- A ceramic lift pin rises through a pan and a hot plate to carry a wafer. Air jets blow between pan and plate, and this part keeps their air away from the pin's hole in the plate.
- Datum: the pin's axis and the underside of the pan's floor.
- Pan: floor 1.5 mm thick, with an 8 mm hole.
- Hot plate: its underside is 29 mm up, at 200 °C, with a 5 mm hole.
- Pin: 2.5 mm across, 20 mm stroke. Three pins on one arm are put in together from below.
- Pin holder: 6 mm across; its top comes up to 9 mm below the datum, and the arm to 17 mm below.
- The pin must run free, and a touch must not chip it.
- 1,200 a year.

The jets' air has to be kept out along the pin's whole way from pan to plate, so the bush is a long sleeve. PTFE bears the heat and won't chip a ceramic pin that touches it. It is turned from rod.

The sleeve is 7.9 mm across and reaches 27 mm up. It stops 2 mm short of the plate, because it may grow by 27 x 0.00013 x 177 = 0.6 mm. A little air can still pass there.

The 4.2 mm bore leaves 0.85 mm round the pin, so the bush doesn't guide it. Below the pan a 12 mm head reaches 13 mm down, 4 mm short of the raised arm. Its 8.5 mm pocket takes in the top 4 mm of the holder with 1.25 mm all round, so the holder can't touch before the pin does. The pocket's coned floor leads the pins in from below.

PTFE creeps, so a press fit would work loose. A 16 mm flange under the pan and a groove for an E-clip above it hold the bush.

The part in FreeCAD (millimetres):

```python
"""Pin bush, drawn upside down: Z = 0 is the underside of the pan's floor, and +Z points down in use."""

import math
import FreeCAD as App
import Part
from FreeCAD import Vector

NZ = Vector(0, 0, -1)
SHEET = 1.5
PLATE_Z = (65, 71)
PAN_FLOOR = 100
HOLDER_D = 6
BUSH_D, BUSH_BORE, BUSH_LENGTH = 8, 4.2, PAN_FLOOR - PLATE_Z[1] - 2
BUSH_FLANGE_D, BUSH_FLANGE, BUSH_HEAD_D, BUSH_HEAD = 16, 5, 12, 13
BUSH_POCKET_D, BUSH_POCKET, BUSH_POINT = HOLDER_D + 2.5, 6, 118  # more room round the holder than the bore leaves round the pin
BUSH_LEAD = BUSH_POCKET_D / 2 / math.tan(math.radians(BUSH_POINT / 2))
E_CLIP_GROOVE = 6
E_CLIP = 0.7


def cylinder(d, z):
    """A cylinder on the Z axis, from z[0] up to z[1]."""
    return Part.makeCylinder(d / 2, z[1] - z[0], Vector(0, 0, z[0]))


r, groove = BUSH_D / 2 - 0.05, (-SHEET - E_CLIP - 0.05, -SHEET)

# its sleeve keeps the jets' air from the pin hole
bush = cylinder(2 * r, (-BUSH_LENGTH, 0))
bush = bush.fuse(cylinder(BUSH_FLANGE_D, (0, BUSH_FLANGE)))
bush = bush.fuse(cylinder(BUSH_HEAD_D, (BUSH_FLANGE, BUSH_HEAD))).removeSplitter()

bush = bush.cut(cylinder(BUSH_FLANGE_D, groove).cut(cylinder(E_CLIP_GROOVE, groove)))
bush = bush.cut(cylinder(BUSH_BORE, (-BUSH_LENGTH, BUSH_HEAD)))

# takes the raised pin's holder
bush = bush.cut(Part.makeCylinder(BUSH_POCKET_D / 2, BUSH_POCKET, Vector(0, 0, BUSH_HEAD), NZ))
# leads the pin in
bush = bush.cut(Part.makeCone(BUSH_POCKET_D / 2, 0, BUSH_LEAD, Vector(0, 0, BUSH_HEAD - BUSH_POCKET), NZ))

result = bush
Part.show(result)
```
